Inside a survey drone, one plate carries the downward-looking camera and the power board. x = 0 is the centre line, y runs aft; 400 plates a year.

- It spans two upright side frames whose inner faces are 122 mm apart. Each has slots 20.2 mm long and 3.2 mm high at y = 66 and 166.
- Foam ribs support it from below at y = 35 and 228, each 16 mm wide.
- Camera: body 110 x 63 mm (63 along y), centred at y = 135. Its lens, 62 mm across, passes down through the plate at x = 0.
- A foam cradle, 121 x 89 mm (89 along y) and 20 mm high, is glued on the plate and fits round the camera's body.
- Two camera straps, 16 mm wide and 1.2 mm thick, go round camera and plate at x = -44 and 44.
- Power board: on four M3 standoffs at x = ±50, y = 12 and 78, with nuts below.
- Payload up to 0.6 kg in a 3.8 g pull-up: taken as 23 N.
- Every gram counts.

Flat, light and located by slots: that is laser-cut plywood, 3 mm thick to suit the 3.2 mm slots. Two tabs a side, 20 mm long, set the plate's position before it is glued. It runs from y = 4 to 238, so it lies fully on both foam ribs.

The 64 mm lens hole leaves 1 mm round the lens. The plate is most highly stressed there, with 58 mm of width left. If the ribs alone carried the plate, 23 N near the middle of 193 mm gives 1,110 N mm, and 1,110 / 87 is about 13 MPa. Plywood has ample margin there, and the side frames help.

The strap slots are 16.5 x 3 mm and start at the camera's sides, so the straps pull straight down and hold the body on the plate. The foam cradle keeps it from shifting: a 1.2 mm strap has 1.8 mm of play in its slot, more than the 1 mm round the lens, and along x it holds by friction only. Four 3.4 mm holes take the standoffs.

Two windows of 80 x 30 mm, ahead of and behind the lens, remove about 9 g. The front one leaves 9 mm of wood beside the standoff holes.

The part in FreeCAD (millimetres):

```python
"""Camera floor."""

import FreeCAD as App
import Part
from FreeCAD import Vector

PLY = 3
FRAME_X = 61
TAB = 20
FLOOR_TABS = (66, 166)
CAMERA_Y, CAMERA, LENS_D, CAMERA_STRAPS = 135, (110, 63, 36), 62, (-44, 44)
STRAP_W = 16
BOARD_Y = 45
BOARD_HOLES = [(x, y) for y in (-33, 33) for x in (-50, 50)]


def about(middle, size):
    return middle - size / 2, middle + size / 2


def block(x, y, length, width):
    """A box one ply thick, centred on x and y."""
    return Part.makeBox(length, width, PLY, Vector(x - length / 2, y - width / 2, 0))


def tabbed(front, back, tabs):
    """A plate between the side frames, with its tabs."""
    plate = Part.makeBox(2 * FRAME_X, back - front, PLY, Vector(-FRAME_X, front, 0))
    return plate.multiFuse([block(0, y, 2 * (FRAME_X + PLY), TAB) for y in tabs]).removeSplitter()


floor = tabbed(4, 238, FLOOR_TABS)

cuts = []
for y in (66, 196):
    window = block(0, y, 80, 30)
    upright = [e for e in window.Edges if e.BoundBox.ZLength > PLY / 2]
    cuts.append(window.makeFillet(8, upright))
for x, y in BOARD_HOLES:
    cuts.append(Part.makeCylinder(1.7, PLY, Vector(x, BOARD_Y + y, 0)))
cuts.append(Part.makeCylinder(LENS_D / 2 + 1, PLY, Vector(0, CAMERA_Y, 0)))
for x in CAMERA_STRAPS:
    for y in about(CAMERA_Y, CAMERA[1] + PLY):
        cuts.append(block(x, y, STRAP_W + 0.5, PLY))

result = floor.cut(cuts)
Part.show(result)
```
